A toy's upright motor has to drive a train of gears on horizontal pins. This gear makes the turn and the next reduction. z runs along its pin.

- Pin: 2 mm steel, fixed. The housing's thrust faces are at z -0.15 and 10.30.
- Motor pinion: nylon 6, 8 teeth, module 0.5, its axis square to the pin at z 4.0. It spans radius 4 to 8 from the pin, with its tips 2.6 mm from its own axis. Reduce 3 to 1.
- Next gear: acetal, 25 teeth, module 0.5, profile shift -0.3, centre 8.75 mm away, z 4.15 to 5.60. Reduce 2.5 to 1.
- Motor: 9,000 rpm, 0.0014 N m at most.
- Greased, closed housing; quiet running.
- Room: 14.3 mm diameter.
- 400,000 a year.

Two ratios on one pin call for a compound gear in one piece: 24 face teeth for the motor's pinion, and a 10-tooth pinion for the next gear. Acetal runs well on both nylon and steel. The next gear is acetal too, a pair that wears faster and can squeak, so that mesh relies on the housing's grease. Moulding gives the face teeth at no extra cost, as they draw along the pin.

The face teeth stand on a 13.8 mm disc, from radius 5.8 to 6.8, inside the nylon pinion's span. They rise from z 1.25 to 2.3, so the pinion's tips clear their floor by 0.15 mm.

The small pinion has a shift of +0.3, which matches the next gear's -0.3 at the given centre distance. It also leaves 0.94 mm of wall over the bore, which draft has opened from 2.1 to 2.21 mm there. Its teeth overlap the next gear by 0.3 mm at each side. At full torque they carry 0.0014 x 3 / 0.0025 = 1.7 N, or about 8 MPa.

A plain hub carries on to z 10.15, so the gear is held at both ends of its length, with 0.15 mm of end play at either. Draft opens the bore to 2.29 mm at the hub's end, so under load the gear leans on its pin by about half a degree. That moves the face teeth by up to 0.07 mm. While the gear idles, end play toward the motor's pinion can use up all 0.15 mm of their clearance. Under load the sloping teeth push the gear the other way, onto the thrust face at z -0.15, where the clearance is 0.15 + 0.15 = 0.30 mm and the lean leaves 0.23 mm.

The part in CadQuery (millimetres):

```python
"""Crown gear."""

import math
import cadquery as cq

DRAFT = 1.0
FINE_DRAFT = 0.7
CORE_DRAFT = 0.55
MODULE, SHIFT, ADDENDUM, BACKLASH, GEAR_BORE = 0.5, 0.3, 0.95, 0.1, 2.1
PINION_TEETH = 8
CROWN_TEETH = 24
SMALL_TEETH = 10
CASE_X = 7.2
CASE_TOP = 14.7
CASE_WALL = 1.2
END_PLAY = 0.15


def slope(degrees):
    return math.tan(math.radians(degrees))


def polar(centre, radius, degrees):
    return centre[0] + radius * math.cos(math.radians(degrees)), centre[1] + radius * math.sin(math.radians(degrees))


def turning(profile):
    """A profile of (radius, height), revolved about z."""
    return cq.Workplane("XZ").polyline(profile).close().revolve(360, (0, 0), (0, 1))


GEAR_X = CASE_X + END_PLAY, CASE_TOP - CASE_WALL - END_PLAY  # the gears run between these
GEAR_W = 1.45
CROWN_X = CASE_X - MODULE * PINION_TEETH / 2  # the crown's pitch plane
CROWN_BACK = CROWN_X - 2


def teeth(count, shift, start, end):
    """Involute teeth of 20 degrees about z, with a tooth on +x."""
    pitch = MODULE * count / 2
    base, root, tip = pitch * math.cos(math.radians(20)), pitch - MODULE * (1.2 - shift), pitch + MODULE * (ADDENDUM + shift)
    thick = MODULE * (math.pi / 2 + 2 * shift * slope(20)) - BACKLASH / 2

    def half(radius):
        angle = math.acos(min(base / radius, 1))
        return math.degrees(thick / (2 * pitch) + slope(20) - math.radians(20) - math.tan(angle) + angle)

    def at(radius, way, k):
        return polar((0, 0), radius, 360 * k / count + way * half(radius))

    middle = (base + tip) / 2
    profile = cq.Workplane("XY", origin=(0, 0, start)).moveTo(*at(root, -1, 0))
    for k in range(count):
        if k:
            profile = profile.lineTo(*at(root, -1, k))
        profile = (
            profile.lineTo(*at(base, -1, k))
            .threePointArc(at(middle, -1, k), at(tip, -1, k))
            .lineTo(*at(tip, 1, k))
            .threePointArc(at(middle, 1, k), at(base, 1, k))
            .lineTo(*at(root, 1, k))
        )
    return profile.close().extrude(end - start)


def bore(d, start, end, draft=0.0):
    """A hole along z, with a lead-in at its start."""
    lead = math.copysign(0.25, end - start)
    return turning([(0, start), (d / 2 + 0.25, start), (d / 2, start + lead), (d / 2 + abs(end - start) * slope(draft), end), (0, end)])


def make_crown_gear():
    """Along z from its back. Its face teeth take the motor's pinion, and its own pinion drives the next gear."""
    pitch, r = CROWN_X - CROWN_BACK, MODULE * CROWN_TEETH / 2
    floor, tip, mesh, top = pitch - 0.75, pitch + 0.3, GEAR_X[0] - 0.3 - CROWN_BACK, GEAR_X[1] - CROWN_BACK

    # disc, hub and journal
    blank = turning([
        (0, 0),
        (r + 0.9 - floor * slope(DRAFT), 0),
        (r + 0.9, floor),
        (3.2, floor),
        (3.2 - (mesh - floor) * slope(DRAFT), mesh),
        (4.05 / 2, mesh),
        (4.05 / 2 - (top - mesh) * slope(FINE_DRAFT), top),
        (0, top),
    ])

    # face teeth, wider at the rim
    tooth = (
        cq.Workplane("YZ", origin=(r - 0.2, 0, 0))
        .polyline([(-0.46, floor - 0.1), (0.46, floor - 0.1), (0.15, tip), (-0.15, tip)])
        .close()
        .workplane(offset=1.0)
        .polyline([(-0.6, floor - 0.1), (0.6, floor - 0.1), (0.11, tip), (-0.11, tip)])
        .close()
        .loft(ruled=True)
        .val()
    )
    face_teeth = cq.Workplane("XY").polarArray(0, 0, 360, CROWN_TEETH).eachpoint(lambda loc: tooth.moved(loc))

    return (
        blank.union(face_teeth)
        .union(teeth(SMALL_TEETH, SHIFT, mesh, mesh + GEAR_W + 0.6))
        .cut(bore(GEAR_BORE, 0, top, CORE_DRAFT))
    )


result = make_crown_gear()
```
